Two ball bearings, 22 mm outside and 6 mm wide, sit in one bore of a motor's aluminium base. Their outer rings must be held 8 mm apart. Measured from the lower face of the lower bearing, they occupy 0 to 6 mm and 14 to 20 mm.

The bore is 21.99 mm. A second spacer, 18.4 mm across, turns with the shaft inside this space and sets the inner rings apart by the same 8 mm; the two lengths have to agree. The rotor's thrust, up to 80 N, may pass from the lower outer ring to the upper one. The motor runs warm, and starts at −20 °C. The part drops in by hand between the bearings. We build 4,000 motors a year.

A plain turned ring does this: 21.9 mm outside, 19 mm inside, 8 mm long. It slips into the bore with 0.09 mm of play and clears the turning spacer by 0.3 mm all round.

It is made of 6061-T6, an aluminium like the base, so ring and base grow together as the motor warms and the bearings' spacing keeps step with the bore.

Strength is no issue. The outer edges are broken by 0.3 mm so that they enter the bore easily, which leaves faces from 19 to 21.3 mm, or 73 mm². The full 80 N presses on them with 1.1 MPa.

Length is the size that matters, since a difference between the two spacers would load the balls sideways. Each ring is therefore measured and paired with an inner spacer of equal length.

The part in FreeCAD (millimetres):

```python
"""Bearing spacer. Its lower face is at z = 0, which lies 6 mm above the lower face of the lower bearing.

BEARING_ZS gives the bearings' lower faces from a level 18 mm below the lower bearing; only their difference counts here.
"""

import FreeCAD as App
import Part
from FreeCAD import Vector

BEARING_D = 22
BEARING_W = 6
BEARING_ZS = (18, 32)


def make_spacer(outside, bore, length, edge=0.3):
    """A turned bush or washer with broken edges."""
    part = Part.makeCylinder(outside / 2, length)
    if length > 1:
        part = part.makeChamfer(edge, [e for e in part.Edges if isinstance(e.Curve, Part.Circle)])
    return part.cut(Part.makeCylinder(bore / 2, length))


BEARING_SPACER = (BEARING_D - 0.1, 19, BEARING_ZS[1] - BEARING_ZS[0] - BEARING_W)

result = make_spacer(*BEARING_SPACER)
Part.show(result)
```
